The cap closes the top of a motor's turning bell and carries the propeller. Take the shaft collar's upper face as zero: above it the shaft is 4 mm thick and 6.5 mm long. The bell's steel ring, 24.8 mm inside and 27 mm outside, ends 1 mm below zero. Inside it, 14 magnets 4.4 mm wide end 2.5 mm below zero and must be evenly spaced. The fixed stator is 22 mm across, and its windings reach to 0.7 mm below zero. The propeller's hub is 7.5 mm high, with an 8.1 mm bore that has two flats 6.6 mm apart, and an M6 nut with a right-hand thread clamps it with 600 N. It turns anticlockwise at 7,100 rpm with 0.15 N m and 7.7 N of thrust, and hot air must escape upward. 60,000 are needed each year.

Shaft, ring and propeller all have to run true to each other, so one piece of aluminium 6061 holds all three, turned from bar and then milled.

A 24.85 mm spigot presses into the ring over 3 mm, up to a shoulder. Its 23 mm bore clears the stator by 0.5 mm all round. Fourteen notches, 4.5 mm wide and 1.5 mm deep, are cut in its edge, and each takes a magnet's end and so spaces it. The shaft's hole is 8 mm deep and 0.015 mm tighter than the shaft.

On top stands the stud: an 8 mm seat with flats 6.4 mm apart, a relief, and 7 mm of M6 thread. The seat is 6.5 mm high, 1 mm less than the hub, so the nut always clamps the hub first. In the 4.7 mm relief 600 N makes 35 MPa. Five 5.5 mm vents, opened to the rim by scallops, let the air out.

CAD program (CadQuery, mm):

```python
"""Bell cap. The shaft collar's upper face, the brief's zero, is at z = 21."""

import math
import cadquery as cq

MOTOR_D = 27
STATOR_H = 12
STATOR_Z = 6.5
STATOR_TOP = STATOR_Z + STATOR_H
MAGNETS = 14
MAGNET_W = 4.4
MAGNET_PLAY = 0.1
NOTCH_DEPTH = 1.5
RING_BORE = 24.8
RING_TOP = 20
RING_PRESS = 0.05
CAP_LOW, CAP_BORE, CAP_CEILING, CAP_RIM, CAP_TOP, CAP_TOP_D = STATOR_TOP - NOTCH_DEPTH, 23, 21, 23.2, 24.5, 25
VENTS, VENT_D, VENT_AT, SCALLOP_D, SCALLOP_AT, SCALLOP_FLOOR = 5, 5.5, 8.5, 9.5, 10.3, 22
STUD_D, STUD_FLATS, STUD_SEAT, STUD_RELIEF, STUD_THREAD, STUD_TOP = 8, 6.4, 6.5, (4.7, 1.5), 6, 39.5  # 8 mm seat with two flats, M6
SHAFT_HEAD_D = 4
SHAFT_HOLE_TOP = 29
SHAFT_PRESS = 0.015
SIDES = (1, -1)


def turning(points):
    """The half section of a round piece, from (radius, z) points."""
    return cq.Workplane("XZ").polyline(points).close()


def drill_point(d):
    return d / 2 / math.tan(math.radians(59))


LEAD_IN = 0.3


def cap_section():
    rim, spigot, stud, thread = MOTOR_D / 2, (RING_BORE + RING_PRESS) / 2, STUD_D / 2 - 0.02, STUD_THREAD / 2
    low, seat, hole, c = CAP_LOW, CAP_TOP + STUD_SEAT, (SHAFT_HEAD_D - SHAFT_PRESS) / 2, LEAD_IN
    neck, relief = STUD_RELIEF[0] / 2, seat + STUD_RELIEF[1]
    outside = [(spigot - c, low), (spigot, low + c), (spigot, RING_TOP), (rim, RING_TOP), (rim, CAP_RIM), (CAP_TOP_D / 2, CAP_TOP), (stud, CAP_TOP), (stud, seat - c), (stud - c, seat)]
    outside += [(neck, seat), (neck, relief), (thread, relief), (thread, STUD_TOP - 0.7), (thread - 0.7, STUD_TOP), (0, STUD_TOP)]
    return outside + [(0, SHAFT_HOLE_TOP + drill_point(2 * hole)), (hole, SHAFT_HOLE_TOP), (hole, CAP_CEILING + c), (hole + c, CAP_CEILING), (CAP_BORE / 2, CAP_CEILING), (CAP_BORE / 2, low)]


cap = turning(cap_section()).revolve(360, (0, 0), (0, 1))

vents = (
    cq.Workplane("XY", origin=(0, 0, CAP_CEILING))
    .polarArray(VENT_AT, 0, 360, VENTS)
    .circle(VENT_D / 2)
    .extrude(CAP_TOP - CAP_CEILING)
)
scallops = (
    cq.Workplane("XY", origin=(0, 0, SCALLOP_FLOOR))
    .polarArray(SCALLOP_AT, 0, 360, VENTS)
    .circle(SCALLOP_D / 2)
    .extrude(CAP_TOP - SCALLOP_FLOOR)
)
# Notches in the spigot space the magnets
notches = (
    cq.Workplane("XY", origin=(0, 0, CAP_LOW))
    .polarArray(RING_BORE / 2, 0, 360, MAGNETS)
    .rect(4, MAGNET_W + MAGNET_PLAY)
    .extrude(NOTCH_DEPTH)
)
# Two flats drive the propeller
flats = (
    cq.Workplane("XY", origin=(0, 0, CAP_TOP))
    .pushPoints([(s * (STUD_FLATS / 2 + 1), 0) for s in SIDES])
    .rect(2, STUD_D)
    .extrude(STUD_SEAT)
)

result = cap.cut(vents).cut(scallops).cut(notches).cut(flats)
```
